Design the rear cover of a scanner's bay. It encloses motor, belt and controller, which give off up to 30 W, and must come off for service. x runs forwards from the bay's rear wall, y sideways, h up from the floor. The contents fill x −104 to 0, y −85 to 114, up to h 205. M3 threads wait in the floor plate's two side edges at x −70 and −25, h −4.8, and in the top edge of a standing plate at x −4.9, y −50 and 80. The floor plate's underside is at h −9.5. On the y 114 side a wall already covers everything ahead of x −10.9. Through the back come a power plug (y −45, h 16.1, 10 mm hole) and a USB plug (y 11, h 15.1, 14 × 13 mm). A snap-in switch needs 19.2 × 13 mm in the y −85 flank at x −35, h 60. We make 300 yearly.

One sheet can close the back, both flanks and the roof, so I laser-cut it from 1.52 mm aluminium 5052 and fold flanks and roof off the back with three bends of 1.6 mm inside radius. No corner is welded: roof and flanks meet at 0.2 mm seams. The alloy bends well, and six M3 screws free the whole cover.

The flank at y 114 stops at x −11.05, 0.2 mm short of the side wall. The other runs forward to x 0.

For the 30 W, the back has two rows of ten upright slots, 30 × 4 mm, about 23 cm² in all. One row is centred at h 40 and the other at h 175, so warm air leaves high and draws cool air in low. The openings for the plugs and the switch are cut in the same flat blank, so they cost no extra set-up.

The model, in CadQuery:

```python
"""Drive cover."""

import cadquery as cq

CLEARANCE = {2: 2.4, 2.5: 2.9, 3: 3.4, 4: 4.5, 5: 5.5}  # ISO 273 medium
THIN = 0.91
SHEET = 1.52
BASE_T = 9.53
BAY_LEFT = -85
BAY_RIGHT = 114
BAY_BACK = -104
WALL_H = 205  # the walls end below the optical head
CHASSIS_T = 7.94
CHASSIS_BACK = -THIN - CHASSIS_T
CHASSIS_MID = CHASSIS_BACK + CHASSIS_T / 2
COVER_SCREWS_LOW = [-70, -25]  # along x
COVER_SCREWS_TOP = [-50, 80]  # along y
COVER_BEND = 1.6
COVER_SEAM = 0.2
VENT_L, VENT_W, VENT_PITCH, VENT_COUNT = 30, 4, 9, 10
VENTS = [(20, 175), (62, 40)]  # the rows' middles on the cover's back
ROCKER_AT, ROCKER_CUT = (-35, 60), (19.2, 13)  # x and height on the cover's flank, at the bay's open side
BOARD_L = 60
BOARD_T = 1.6
STANDOFF_H = 8
BOARD_AT = (BAY_BACK + 0.5 + BOARD_L / 2, -15)
JACK_Y, JACK_H, JACK_HOLE = -30, 6.5, 10
USB_Y, USB_H, USB_HOLE = 26, 5.5, (14, 13)

COVER_RIGHT_END = CHASSIS_BACK - 2 - COVER_SEAM

back, left, right, top = BAY_BACK - SHEET, BAY_LEFT - SHEET, BAY_RIGHT + SHEET, WALL_H + SHEET
flat = BAY_BACK + COVER_BEND


def window(x0, x1, y0, y1, z0, z1):
    """A plate between these edges and heights."""
    return cq.Workplane(origin=(x0, y0, z0)).box(x1 - x0, y1 - y0, z1 - z0, centered=False)


def cover_openings():
    """Vents and the holes for the sockets, across and up from the floor."""
    board_top = STANDOFF_H + BOARD_T
    openings = (
        cq.Workplane("YZ", origin=(back, BOARD_AT[1] + JACK_Y, board_top + JACK_H))
        .circle(JACK_HOLE / 2)
        .extrude(SHEET)
    )
    usb = (
        cq.Workplane("YZ", origin=(back, BOARD_AT[1] + USB_Y, board_top + USB_H))
        .rect(*USB_HOLE)
        .extrude(SHEET)
        .edges("|X")
        .fillet(1)
    )
    openings = openings.union(usb)
    for y, z in VENTS:
        vents = (
            cq.Workplane("YZ", origin=(back, y, z))
            .rarray(VENT_PITCH, VENT_PITCH, VENT_COUNT, 1)
            .slot2D(VENT_L, VENT_W, 90)
            .extrude(SHEET)
        )
        openings = openings.union(vents)
    return openings


# back and sides, bent from one sheet
cover = (
    cq.Workplane("XY", origin=(0, 0, -BASE_T))
    .moveTo(0, left)
    .lineTo(flat, left)
    .tangentArcPoint((back, BAY_LEFT + COVER_BEND), relative=False)
    .lineTo(back, BAY_RIGHT - COVER_BEND)
    .tangentArcPoint((flat, right), relative=False)
    .lineTo(COVER_RIGHT_END, right)
    .lineTo(COVER_RIGHT_END, BAY_RIGHT)
    .lineTo(flat, BAY_RIGHT)
    .tangentArcPoint((BAY_BACK, BAY_RIGHT - COVER_BEND), relative=False)
    .lineTo(BAY_BACK, BAY_LEFT + COVER_BEND)
    .tangentArcPoint((flat, BAY_LEFT), relative=False)
    .lineTo(0, BAY_LEFT)
    .close()
    .extrude(BASE_T + WALL_H - COVER_BEND)
)
for end, y0, y1 in ((0, left, BAY_LEFT), (COVER_RIGHT_END, BAY_RIGHT, right)):  # the sides rise to close the seams
    cover = cover.union(window(flat + 1, end, y0, y1, WALL_H - COVER_BEND, WALL_H - COVER_SEAM))

roof = (
    cq.Workplane("XZ", origin=(0, BAY_LEFT + COVER_BEND, 0))
    .moveTo(back, WALL_H - 5)
    .lineTo(back, WALL_H - COVER_BEND)
    .tangentArcPoint((flat, top), relative=False)
    .lineTo(0, top)
    .lineTo(0, WALL_H)
    .lineTo(flat, WALL_H)
    .tangentArcPoint((BAY_BACK, WALL_H - COVER_BEND), relative=False)
    .lineTo(BAY_BACK, WALL_H - 5)
    .close()
    .extrude(-(BAY_RIGHT - BAY_LEFT - 2 * COVER_BEND))
)
cover = cover.union(roof)
cover = cover.union(window(flat + 1, 0, BAY_LEFT + COVER_SEAM, BAY_RIGHT - COVER_SEAM, WALL_H, top))

cover = cover.cut(cover_openings())
rocker = cq.Workplane("XZ", origin=(ROCKER_AT[0], left, ROCKER_AT[1])).rect(*ROCKER_CUT).extrude(-SHEET)
cover = cover.cut(rocker)

# screw holes, through both sides and through the roof
side_screws = (
    cq.Workplane("XZ", origin=(0, right, -BASE_T / 2))
    .pushPoints([(x, 0) for x in COVER_SCREWS_LOW])
    .circle(CLEARANCE[3] / 2)
    .extrude(right - left)
)
top_screws = (
    cq.Workplane("XY", origin=(0, 0, WALL_H))
    .pushPoints([(CHASSIS_MID, y) for y in COVER_SCREWS_TOP])
    .circle(CLEARANCE[3] / 2)
    .extrude(SHEET)
)
cover = cover.cut(side_screws).cut(top_screws)

result = cover
```
